A time-of-flight range sensor looks out through the bumper of a cleaning robot. This part closes the opening in front of it and lets its infrared light through.

- Datum: floor level on the robot's centreline.
- Opening: 44 wide, 24 high, corners of 3, centred 115 to the right and 82 up. It is cut parallel to the robot's travel.
- Bumper wall there: 3 thick, curved in plan with an outer radius of 590 centred on the centreline. Its inner face is straight in height for 15 above and below the opening's centre.
- Sensor: two lenses, 9 across and 12 apart, about level with the opening's centre, with a field of 60°. They stand at least 11 behind the wall's inner face, or 7 with the bumper pushed in.
- Nothing may stand proud of the bumper's face.
- Floor splashes and detergent
- 3,000 a year

The sensor needs a clear window that stands knocks. Smoked polycarbonate, moulded in a polished tool, gives that, provided the resin grade passes the sensor's infrared. Alkaline detergents can craze polycarbonate that is under stress, so glued windows must be tested in the detergents that the robot will use.

A plug of 43.7 × 23.7 mm fills the opening with 0.15 mm of play all round. Its face follows the bumper's curve and lies 0.5 mm behind it, so an obstacle meets the bumper first.

Behind the wall, a flange 1.2 mm thick reaches 2.5 mm past the opening on every side. It takes the glue, and a push from outside would have to peel it off, so the bond is the joint to test. The flange is no place for the gate: at 1.2 mm it would freeze long before the window, which is 3.7 mm thick, and leave sinks in its faces. The gate goes on the window's back, 3 mm from the end of the opening that is farther from the robot's centreline, where the plastic is thick and out of the lenses' view. With its inner face 1.2 mm behind the wall, the window still clears the lenses when the bumper is pushed in.

Three flutes, 38 × 1.6 mm and 0.4 mm deep, cross the outer face. The middle one lies in front of the lenses and the others cross their field, so the sensor's range must be tested through them.

The model, in FreeCAD:

```python
"""Right bumper window."""

import math

import FreeCAD as App
import Part
from FreeCAD import Vector


class APRON:
    half, front, rear = 205, -278, 60
    front_r, rear_r, flank_r, nose_r, tail_r = 80, 60, 450, 600, 600
    widest = -150


WALL = 3
WINDOW_X, WINDOW_Z, WINDOW_W, WINDOW_H = 115, 82, 44, 24


def oblong(w, h, r, at, y0, y1):
    """A bar along y whose (x, z) section is a rectangle with rounded corners, centred on at."""
    bar = Part.makeBox(w, y1 - y0, h, Vector(at[0] - w / 2, y0, at[1] - h / 2))
    return bar.makeFillet(r, [e for e in bar.Edges if e.BoundBox.YLength > 1])


def upright(face, z0, z1):
    """Extrudes an (x, y) figure from z0 to z1."""
    return face.translated(Vector(0, 0, z0)).extrude(Vector(0, 0, z1 - z0))


def polar(r, degrees, at=(0, 0)):
    return Vector(at[0] + r * math.cos(math.radians(degrees)), at[1] + r * math.sin(math.radians(degrees)), 0)


def plan_arcs(plan):
    """Centre, radius, first and last angle of each arc of a plan, anticlockwise from the nose."""
    flank = Vector(plan.half - plan.flank_r, plan.widest, 0)
    nose = Vector(0, plan.front + plan.nose_r, 0)
    tail = Vector(0, plan.rear - plan.tail_r, 0)

    def corner(end, end_r, r, side):
        d = (end - flank).Length
        u = (end - flank) * (1 / d)
        a = ((plan.flank_r - r) ** 2 - (end_r - r) ** 2 + d * d) / (2 * d)
        return flank + u * a + Vector(-u.y, u.x, 0) * (side * math.sqrt((plan.flank_r - r) ** 2 - a * a))

    fore = corner(nose, plan.nose_r, plan.front_r, -1)
    aft = corner(tail, plan.tail_r, plan.rear_r, 1)
    a, b, c, d = (math.degrees(math.atan2(v.y, v.x)) for v in (fore - nose, fore - flank, aft - flank, aft - tail))
    left = [((fore.x, fore.y), plan.front_r, a, b), ((flank.x, flank.y), plan.flank_r, b, c), ((aft.x, aft.y), plan.rear_r, c, d)]
    right = [((-x, y), r, 180 - last, 180 - first) for (x, y), r, first, last in left[::-1]]
    return [((0, nose.y), plan.nose_r, -180 - a, a), *left, ((0, tail.y), plan.tail_r, d, 180 - d), *right]


def outline(plan, inset=0):
    edges = []
    for at, r, a, b in plan_arcs(plan):
        start, middle, end = (polar(r - inset, t, at) for t in (a, (a + b) / 2, b))
        edges.append(Part.Arc(start, middle, end).toShape())
    return Part.Face(Part.Wire(edges))


def bumper_window(grow=0):
    return oblong(WINDOW_W + 2 * grow, WINDOW_H + 2 * grow, 3 + grow, (WINDOW_X, WINDOW_Z), APRON.front, APRON.front + 50)


def make_left_bumper_window():
    # bonded behind the bumper's face
    flange = bumper_window(2.5).common(upright(outline(APRON, 10 + WALL), 0, 200))

    inner = upright(outline(APRON, 10.9), 0, 200)
    flutes = [
        oblong(WINDOW_W - 6, 1.6, 0.7, (WINDOW_X, WINDOW_Z + dz), APRON.front, APRON.front + 50).cut(inner)
        for dz in (-6, 0, 6)
    ]

    part = bumper_window(-0.15).common(upright(outline(APRON, 10.5), 0, 200))
    for flute in flutes:
        part = part.cut(flute)
    part = part.fuse(flange).removeSplitter()
    return part.cut(upright(outline(APRON, 11.2 + WALL), 0, 200)).removeSplitter()


part = make_left_bumper_window()

result = part.mirror(Vector(0, 0, 0), Vector(1, 0, 0))
Part.show(result)
```
